Between the two seals of a clutch master cylinder sits a ring that backs the pressure seal and lets reservoir fluid reach the piston. We make 300,000 cylinders a year, with one ring each.

Zero is the pressure seal's back; plus is away from the pressure. The seal presses with 730 N on the annulus between the 19.05 mm piston and its 24.4 mm seat. That seat continues to 2.3 mm, opening to 25.4 mm. Outside it, fluid arrives in an annular gallery in a 30 mm bore, whose draft of 0.6° a side opens it to 30.1 mm at 4.7 mm. At 4.7 mm the ring bears on a sleeve's end, 24.7 to 27.1 mm across. The piston is guided elsewhere with 0.1 mm of play a side and mustn't rub on the ring.

The ring must stay put while the sleeve is welded in, and work at any angle. Brake fluid, up to 120 °C.

The seal would be forced into any notch behind it, so its backing is an unbroken washer with a 19.35 mm bore. The 0.15 mm gap is wider than the piston's play, so the piston doesn't rub while the ring is centred, and it still leaves 9 mm2 for refilling.

Twelve teeth, 2.4 mm wide, carry the load to a rim against the sleeve. Their smallest section is 12 × 2.4 × 1.5 = 43 mm2, or 17 MPa at 730 N. The sleeve bears 2 mm further out than the seal presses, which also twists the ring: 730 × 2 / 2π = 232 Nmm on a section modulus of 8.6 mm3 for washer and rim together, or up to 27 MPa. Only the teeth make these two turn as one, so they bend as well. The washer's hoop force of 70 N acts 1.2 mm from the teeth's foot, its own bending adds 24 Nmm, and the seal's 116 N a radian, 0.4 mm inside the teeth, takes some off: 70 × 1.2 + 24 - 116 × 0.4 = 62 Nmm a radian, or 32 Nmm a tooth. On 2.4 × 1.5² / 6 = 0.9 mm3 that is 36 MPa, and with the direct 17 MPa the teeth see up to 53 MPa, in compression. Fluid passes under the rim and between the teeth, however the ring is turned.

Crush ribs on the rim, 0.04 mm oversize, hold the ring during welding. One is replaced by a flat 0.7 mm short of the bore, which leaves room for the gate's stub.

PA6-GF30 bears some 70 MPa at 120 °C, so it is strong enough for 53 MPa, but not by much: pulsing the ring with 730 N at 120 °C must still show that the teeth last. If they don't, teeth 3.2 mm wide bring the 53 MPa down to 40 MPa. All passages can be moulded without slides.

CAD program (CadQuery, mm):

```python
"""Spacer ring. An unbroken washer plugs the seat and backs the primary seal; teeth join it to a rim that bears on the sleeve.

Fluid runs round under the rim, in between the teeth and along the piston, however the ring is turned."""

from math import radians, tan
import cadquery as cq

DRAFT = 0.6
SLOPE = tan(radians(DRAFT))
WIDE_D = 30
WASHER_T = 2.3
SPACER_H = 4.7
SEAL_Z = -3.5
SLEEVE_Z = SEAL_Z + SPACER_H
CUP_D = 24.6
SLEEVE_D = 27.1
WASHER_D, WASHER_BORE, WASHER_LAND, WASHER_RELIEF = 24.35, 19.35, 0.8, 0.8
TEETH, TOOTH_W, SPACER_RIM_T, SPACER_PLAY, CRUSH_R, CRUSH = 12, 2.4, 1.5, 0.15, 0.5, 0.04
GATE_FLAT_X = WIDE_D / 2 - 0.7  # a flat on the spacer's rim keeps the gate's vestige off the housing's bore


def section(*points):
    """Half section through the axis, from (radius, z)."""
    return cq.Workplane("XZ").polyline(points).close()


def wide_r(z):
    """Radius of the housing's wide bore; this z counts from 3.5 mm beyond the seal's back."""
    return WIDE_D / 2 + (z - SEAL_Z) * SLOPE


bore, relief, outer = WASHER_BORE / 2, WASHER_BORE / 2 + WASHER_RELIEF, WASHER_D / 2
rim_r, rim_z = WIDE_D / 2 - SPACER_PLAY, SPACER_H - SPACER_RIM_T

washer = (
    section((bore, 0), (outer, 0), (outer, WASHER_T), (relief, WASHER_T), (bore, WASHER_LAND))
    .revolve(360, (0, 0, 0), (0, 1, 0))
    .faces("<Z")
    .edges(cq.selectors.RadiusNthSelector(0))
    .fillet(0.15)
)
rim = section(
    (CUP_D / 2, rim_z), (rim_r, rim_z), (rim_r, SPACER_H), (CUP_D / 2 + 0.1, SPACER_H)
).revolve(360, (0, 0, 0), (0, 1, 0))
tooth = section(
    (relief + 0.1, WASHER_T),
    (outer - 0.1, WASHER_T),
    (SLEEVE_D / 2, rim_z),
    (SLEEVE_D / 2, SPACER_H),
    (relief + 0.2, SPACER_H),
).extrude(TOOTH_W / 2, both=True)

spacer = washer.union(rim)
for k in range(TEETH):
    spacer = spacer.union(tooth.rotate((0, 0, 0), (0, 0, 1), k * 360 / TEETH))

# crush ribs hold it a little deeper while the sleeve is welded; the first pressure seats it
ribs = (
    cq.Workplane("XY", origin=(0, 0, rim_z))
    .polarArray(wide_r(SLEEVE_Z) + CRUSH - CRUSH_R, 0, 360, TEETH)
    .circle(CRUSH_R)
    .extrude(SPACER_RIM_T)
)
spacer = spacer.union(ribs)

# the gate's flat, in place of one crush rib
gate_side = cq.Workplane("YZ", origin=(GATE_FLAT_X, 0, 0)).rect(WIDE_D, WIDE_D).extrude(WIDE_D)
result = spacer.cut(gate_side)
```
